The waste bin on a hospital cart needs a lid that one gloved finger can open. Measure from the top face of the bin's rim and from the edge of its opening nearest the cart.

The opening is 153.4 mm long, away from the cart, and 141.4 mm wide, with its two far corners rounded at 18.7 mm. At the far end a ledge, 7.8 mm down, reaches about 20 mm in. Two 2.5 mm steel pins point inward from the sides on one axis, 10.2 mm from the near edge and 6 mm down. They end 62.5 mm from the middle.

The cart's side panel is 44 mm behind the pins. The panel is upright, but the bin hangs with its rim sloping 4 degrees down away from the cart. The lid should close by itself when let go part way, and stay open when pushed right back. Wrappers and wet gloves go in, and the lid is wiped daily. We make 3,000 carts a year, with one bin each.

Weight alone can close this lid, so it has no spring. It is a shallow polypropylene moulding, 150 x 140 mm, with 2 mm walls and an open underside. It fills the opening with about 0.7 mm round the sides and far end, and rests on the ledge with its top flush.

The pins' place fixes the near edge. The lid ends 7.5 mm behind them, so its upper corner swings on a radius of about 9.6 mm and just clears the opening's edge at 10.2.

The side walls are 7.8 mm deep and would leave almost no plastic under the pins. A lug on each side carries the wall on down to 6 mm below the pin's centre. The holes are 2.9 mm, so the lid turns freely on the 2.5 mm pins.

A lip 80 mm long and 4 mm high at the far end takes the finger. Opened 108 degrees, the lid leans on the side panel, past upright, and stays there.

The model, in OpenSCAD:

```openscad
// Bin flap, drawn shut. X runs away from the cart: the opening's near edge is at x = 13.3, and the rim's top face at z = 10.

$fn = 96;

TUB_SKIN = 2.2;
LID_TOP = 10;
FLAP_X = [16, 166];
FLAP_W = 140;
FLAP_HINGE = [23.5, 4];
PIN_EYE = 2.9;
LUG_W = 14;
LUG_LOW = -2;
eps = 0.01;

// Centred block whose four sides lean inwards by taper degrees
module drafted_block(size, h, taper) {
    inset = 2 * h * tan(taper);
    linear_extrude(height = h, scale = [1 - inset / size[0], 1 - inset / size[1]])
        square(size, center = true);
}

// Round corner post, drafted to suit
module drafted_post(r, h, taper) {
    cylinder(h = h, r1 = r, r2 = r - h * tan(taper));
}

module hinge_holes(diameter, side) {
    translate([FLAP_HINGE[0], side * (FLAP_W / 2 - 4), FLAP_HINGE[1]])
        rotate([-side * 90, 0, 0])
            cylinder(h = 40, d = diameter);
}

// They carry a side wall on down under each pin, so that two diameters of plastic lie round its centre
module hinge_lugs(inner, thickness) {
    for (side = [-1, 1])
        translate([FLAP_HINGE[0], side * (inner + thickness / 2), FLAP_HINGE[1]])
            mirror([0, 0, 1])
                drafted_block([LUG_W, thickness], FLAP_HINGE[1] - LUG_LOW, 1);
}

module flap_form(grow, z0, z1) {
    r = 18 + grow;
    near = FLAP_X[0] - grow;
    far = FLAP_X[1] + grow - r; // centres of the round corners
    width = FLAP_W + 2 * grow;

    translate([0, 0, z0])
        hull() {
            translate([(near + far) / 2, 0, 0])
                drafted_block([far - near, width], z1 - z0, 1);
            for (side = [-1, 1])
                translate([far, side * (width / 2 - r), 0])
                    drafted_post(r, z1 - z0, 1);
        }
}

module finger_lip() {
    size = [2.4, 80];
    r = 1;

    translate([FLAP_X[1] - 4, 0, LID_TOP - eps])
        hull()
            for (x = [-1, 1], y = [-1, 1])
                translate([x * (size[0] / 2 - r), y * (size[1] / 2 - r), 0])
                    drafted_post(r, 4 + eps, 2);
}

module flap() {
    difference() {
        union() {
            difference() {
                flap_form(0, TUB_SKIN, LID_TOP);
                flap_form(-2, TUB_SKIN - eps, LID_TOP - 2);
            }
            finger_lip();
            hinge_lugs(FLAP_W / 2 - 2, 1.9);
        }
        for (side = [-1, 1])
            hinge_holes(PIN_EYE, side);
    }
}

flap();
```
